Electrical leads cross above a roller chain inside a robot, and something must keep them off it and give them a place to be tied. Two posts with M4 threads stand 320 mm apart. The chain runs parallel to their line, centred 24.5 mm to one side of it and 12 mm wide, with its highest point 5 mm below the post tops. A lifting frame comes down to 14 mm above the post tops. Besides the leads' weight, the part must bear a fitter's hand, 50 N at mid-span, without touching the chain. The space is dry and a little dusty. Count on 900 a year.

Stiffness over the 320 mm span decides the sheet. A strip 46 mm wide in 3 mm steel sags about 1.5 mm under 50 N, which leaves more than 3 mm above the chain. In 1.9 mm steel it would sag about 6 mm and rub.

So it is a flat strip, 350 x 46 mm, laser cut and zinc plated, with no folds. Strip and screw heads together stay well inside the 14 mm of headroom.

Both posts are on the same side of the chain, so the strip is offset: 8 mm beyond the post line on one side and 38 mm on the other. It then covers the chain and about 7 mm past it. Between the two screw holes a row of thirteen 5.5 mm holes, 20 mm apart, takes cable ties, so a lead can be held close to where it crosses. The holes are on the post line, where the tie loops underneath stay clear of the chain. Corners are rounded 6 mm.

The part in build123d (millimetres):

```python
"""Chain guard."""

from build123d import *

GA11 = 3.04
CLEAR = {3: 3.4, 4: 4.5, 5: 5.5, 6: 6.6, 8: 9, 10: 11}  # clearance holes, by thread size
STRIP_HALF = 175
STRIP_IN = 8
STRIP_OUT = 38
STRIP_POST = 160
TIE_PITCH = 20
TIE_HOLES = 13


def holes(points, d, mode=Mode.SUBTRACT):
    with Locations(*points):
        Circle(d / 2, mode=mode)


def window(centre, w, h, r, mode=Mode.SUBTRACT):
    with Locations(centre):
        RectangleRounded(w, h, r, mode=mode)


with BuildPart() as guard:
    with BuildSketch():
        window((0, (STRIP_IN - STRIP_OUT) / 2), 2 * STRIP_HALF, STRIP_IN + STRIP_OUT, 6, Mode.ADD)
        holes([(s * STRIP_POST, 0) for s in (-1, 1)], CLEAR[4])
        with GridLocations(TIE_PITCH, 0, TIE_HOLES, 1):
            Circle(CLEAR[5] / 2, mode=Mode.SUBTRACT)
    extrude(amount=GA11)

result = guard.part
```
